For the camera pod's driven pivot, measure everything along the tilt axis from the pod's middle. A miniature servo turns it with up to 0.38 N m; its 25-tooth spline, 4 in diameter, reaches from 41.5 in to 37.5, and its case starts at 42.

Between servo and pod, a 6800 bearing (10 x 19 x 5) sits from 34.5 to 39.5 and a lip seal for a 12 shaft from 31.2 to 34.2. The pod's wall runs from 23 to 28.5: a 12.1 hole, opening at 25 into an inner pocket 16.5 round with flats 13.5 apart. Inside the pod, a resin shelf 9 wide stands 6.5 in front of the axis, with an M3 thread at 20. The camera's ears reach 15.5.

The picture must not wobble, so no play between pod and servo. It goes in and out through the open back of the pod. Wet between pod and cheek. 100 a year.

No play is the hard part, since a printed pocket can't fit closely. So the pocket only guides the head, with 0.25 mm all round, and the shelf does the work. The head has flats 13 mm apart and runs inward to 16.5 mm, just clear of the camera. One M3 screw through a 3.4 mm cross hole at 20 mm draws its flat onto the shelf. On a 9 mm wide shelf, 380 N mm / 4.5 mm = 84 N of clamping stops it rocking, which an M3 screw gives easily.

The other end holds the servo's spline: 25 teeth cut 4.5 mm deep by a rotary broach, over a drilled hole 6.5 mm deep that leaves room for the chips. The pivot ends at 41 mm, so about 3 mm of spline engages behind a 0.5 mm lead-in, and 1 mm stays free to the servo's case.

It is turned from stainless 303, as the seal runs on its 12 mm neck. A groove with a 9.7 mm floor takes an O-ring of 1.5 mm cord against the pod's 12.1 mm hole. The 9.99 mm journal slides into the bearing.

The model, in FreeCAD:

```python
"""Drive trunnion. One screw draws its head's flat onto the pod's shelf, so that it drives without play, and comes out again when a seal or bearing is due."""

import math
import FreeCAD as App
import Part
from FreeCAD import Vector

TILT_SEAL = (12, 19, 3)
TILT_BEARING_AT = 34.5
TRUNNION_NECK = 25
TRUNNION_D = 9.99
TRUNNION_HEAD_D = 16
TRUNNION_FLATS = 13
TRUNNION_GROOVE = (9.7, 2)
TRUNNION_GROOVE_AT = 25.7
DRIVE_HEAD_FROM = 16.5
DRIVE_SCREW_AT = 20
DRIVE_TRUNNION_TO = 41
END_FLOAT = 0.15
SPLINE_D, SPLINE_ROOT, SPLINE_TEETH, SPLINE_L, SPLINE_DRILL_L, SPLINE_LEAD = 4, 3.6, 25, 4.5, 6.5, 0.5  # the servo's 25-tooth spline is a push fit in the drive trunnion
CLEAR = {2: 2.3, 2.5: 2.9, 3: 3.4, 4: 4.5}


def circle_of(radius, angles):
    return [(radius * math.cos(math.radians(a)), radius * math.sin(math.radians(a))) for a in angles]


def turned(*outline):
    """Revolves an outline of (diameter, z) about z."""
    points = [Vector(d / 2, 0, z) for d, z in outline]
    half = Part.Face(Part.makePolygon(points + points[:1]))
    return half.revolve(Vector(0, 0, 0), Vector(0, 0, 1), 360)


def groove(floor_d, width, z, outside=40):
    """A groove round z, from z upward."""
    band = Part.makeCylinder(outside / 2, width, Vector(0, 0, z))
    return band.cut(Part.makeCylinder(floor_d / 2, width, Vector(0, 0, z)))


def trunnion_outline(start, end):
    neck, shoulder = TILT_SEAL[0], TILT_BEARING_AT - END_FLOAT
    return [(TRUNNION_D - 0.6, end), (TRUNNION_D, end - 0.3), (TRUNNION_D, shoulder), (neck - 0.6, shoulder), (neck, shoulder - 0.7),
            (neck, TRUNNION_NECK), (TRUNNION_HEAD_D, TRUNNION_NECK), (TRUNNION_HEAD_D, start)]


def trunnion(start, end):
    body = turned(*trunnion_outline(start, end), (0, start), (0, end))
    body = body.cut(groove(*TRUNNION_GROOVE, TRUNNION_GROOVE_AT))
    flats = Part.makeBox(2 * TRUNNION_HEAD_D, TRUNNION_FLATS, 2 * end + 2,
                         Vector(-TRUNNION_HEAD_D, -TRUNNION_FLATS / 2, -end - 1))
    return body.common(flats)


SPLINE = [circle_of((SPLINE_D, SPLINE_ROOT)[k % 2] / 2, [180 * k / SPLINE_TEETH])[0] for k in range(2 * SPLINE_TEETH)]

piece = trunnion(DRIVE_HEAD_FROM, DRIVE_TRUNNION_TO)

# Screw hole, across the flats
piece = piece.cut(Part.makeCylinder(CLEAR[3] / 2, TRUNNION_FLATS,
                                    Vector(0, TRUNNION_FLATS / 2, DRIVE_SCREW_AT), Vector(0, -1, 0)))

# Spline socket
points = [Vector(x, y, DRIVE_TRUNNION_TO) for x, y in SPLINE]
socket = Part.Face(Part.makePolygon(points + points[:1])).extrude(Vector(0, 0, -SPLINE_L))
piece = piece.cut(socket)

# Flat-bottomed drill hole below the socket
piece = piece.cut(Part.makeCylinder(SPLINE_ROOT / 2, SPLINE_DRILL_L - SPLINE_L,
                                    Vector(0, 0, DRIVE_TRUNNION_TO - SPLINE_DRILL_L)))

# 45 degree lead-in at the mouth
lead_r = SPLINE_ROOT / 2 + SPLINE_LEAD
piece = piece.cut(Part.makeCone(0, lead_r, lead_r, Vector(0, 0, DRIVE_TRUNNION_TO - lead_r)))

result = piece.removeSplitter()
Part.show(result)
```
